- Joins forearm, levelling rods and tool plate at the end of a small robot arm. Datum: wrist axis and middle plane.
- Forearm head: 13 mm wide, 18.5 mm across, turning from 5° above level to straight down. Its bearings' outer faces are at ±5 mm.
- An M6 bolt clamps those bearings through steel sleeves, 8 mm outside, from 5 to 15 mm on each side.
- Two rods pivot 25 mm from the axis, 52° above forward, on M4 × 16 screws; their washers bear at ±20 mm.
- Tool plate: 36 mm wide where it joins, underside level with the axis, starting 20.3 mm ahead. Two M3 thread-forming screws, 26.5 mm ahead and 25 mm apart, reach 8.2 mm below that level.
- The tool can apply 0.21 N·m about the axis.
- Indoors. Make 200 a year.

One PLA block does all three jobs. A 15 mm slot gives the forearm 1 mm on each side. The ears beside it are 7.5 mm thick, bored 7.95 mm and reamed in line. The sleeves are pressed through them, so the bolt clamps steel and the ears do not creep.

In front, a 7 mm shelf carries the tool plate. The M3 screws form their own thread in 2.5 mm holes and stand out 1.2 mm below, so they use the shelf's full depth. A third hole between them is spare.

The rod ears rise above the front. Between them the block is cut out to 28 mm wide, leaving 4 mm walls with room for the nuts inside. Conical bosses 2 mm high bring the washers out to ±20 mm.

The block is printed on its flat underside.

The part in FreeCAD (millimetres):

```python
"""Wrist block, in side view: x to the rear, y up, z along the wrist axis from the middle plane."""

import FreeCAD as App
import Part
from FreeCAD import Vector
from math import cos, pi, radians, sin

LINK = 140  # upper arm, forearm and all five rods, between centres
FRONT_EAR, FRONT_EAR_ANGLE = 25, 128  # second levelling parallelogram
LEAD_IN = 0.4
M4_CLEAR = 4.3
M3_PILOT = 2.5  # for thread-forming screws DIN 7500
PRESS = 0.05  # a reamed hole is so much under its steel part
SHIM = 1
SPACER_D = 8
SPACER_SEAT_D = SPACER_D - PRESS
EAR_FLATS = 13
FOREARM_W = 13
PLATE_IN = 14
PLATE_T = 6
PLATE_OUT = PLATE_IN + PLATE_T
BLOCK_HALF, BLOCK_BOTTOM, BLOCK_FRONT, BLOCK_STEP, BLOCK_SHELF = 18, -7, -20, -7, -33
WRIST_EAR_OUT, WRIST_EAR_REAR, WRIST_SLOT_X, WRIST_WALL_TOP = 15, 13, -17.5, 13
TOOL_SCREW_X = -26.5
TOOL_SCREWS = 25


def polar(radius, angle, about=(0, 0)):
    return about[0] + radius * cos(radians(angle)), about[1] + radius * sin(radians(angle))


def corners(flats, about=(0, 0)):
    """An octagon's corners, anticlockwise from the top of its right side."""
    return [polar(flats / 2 / cos(pi / 8), 22.5 + 45 * k, about) for k in range(8)]


def both_sides(shape):
    """The shape and its mirror image in the middle plane."""
    return [shape, shape.mirror(Vector(0, 0, 0), Vector(0, 0, 1))]


FRONT_PIN = polar(FRONT_EAR, FRONT_EAR_ANGLE)


def through_bore(diameter, depth):
    """The tool for a bolt's or a bearing's bore: down from z = 0, with a lead-in at each mouth."""
    r = diameter / 2
    hole = Part.makeCylinder(r, depth - 2 * LEAD_IN, Vector(0, 0, LEAD_IN - depth))
    top = Part.makeCone(r, r + LEAD_IN, LEAD_IN, Vector(0, 0, -LEAD_IN))
    bottom = Part.makeCone(r + LEAD_IN, r, LEAD_IN, Vector(0, 0, -depth))
    return hole.multiFuse([top, bottom]).removeSplitter()


ear, slot = corners(EAR_FLATS, FRONT_PIN), FOREARM_W / 2 + SHIM
outline = [(BLOCK_SHELF, BLOCK_BOTTOM), (WRIST_EAR_REAR + BLOCK_BOTTOM, BLOCK_BOTTOM), (WRIST_EAR_REAR, 0), (WRIST_EAR_REAR, -BLOCK_BOTTOM),
           (WRIST_EAR_REAR - BLOCK_BOTTOM - ear[1][1], ear[1][1]), *ear[2:5], (BLOCK_FRONT, ear[4][1] + ear[4][0] - BLOCK_FRONT),
           (BLOCK_FRONT, 0), (BLOCK_SHELF, 0)]
points = [Vector(x, y, -BLOCK_HALF) for x, y in outline]
block = Part.Face(Part.makePolygon(points + points[:1])).extrude(Vector(0, 0, 2 * BLOCK_HALF))

shelf_edges = [e for e in block.Edges
               if abs(e.CenterOfMass.x - BLOCK_SHELF) < 1e-4 and abs(abs(e.CenterOfMass.z) - BLOCK_HALF) < 1e-4]
block = block.makeChamfer(2, shelf_edges)

block = block.cut(Part.makeBox(LINK, LINK, 2 * slot, Vector(WRIST_SLOT_X, -LINK / 2, -slot)))
# room for the rods' nuts
block = block.cut(Part.makeBox(LINK, LINK, 2 * PLATE_IN, Vector(BLOCK_STEP - LINK, WRIST_WALL_TOP, -PLATE_IN)))

block = block.cut(both_sides(Part.makeBox(LINK, LINK, BLOCK_HALF, Vector(BLOCK_STEP, -LINK / 2, WRIST_EAR_OUT))))
bore = through_bore(SPACER_SEAT_D, WRIST_EAR_OUT - slot)
for top in (WRIST_EAR_OUT, -slot):
    block = block.cut(bore.translated(Vector(0, 0, top)))

boss = Part.makeCone(EAR_FLATS / 2 - LEAD_IN, EAR_FLATS / 2 - LEAD_IN - (PLATE_OUT - BLOCK_HALF) + 0.5, PLATE_OUT - BLOCK_HALF,
                     Vector(*FRONT_PIN, BLOCK_HALF))
block = block.fuse(both_sides(boss)).removeSplitter()
block = block.cut(Part.makeCylinder(M4_CLEAR / 2, 2 * PLATE_OUT + 2, Vector(*FRONT_PIN, -PLATE_OUT - 1)))

for side in (1, 0, -1):  # the middle one is spare
    block = block.cut(Part.makeCylinder(M3_PILOT / 2, -BLOCK_BOTTOM, Vector(TOOL_SCREW_X, BLOCK_BOTTOM, side * TOOL_SCREWS / 2), Vector(0, 1, 0)))

result = block.removeSplitter()
Part.show(result)
```
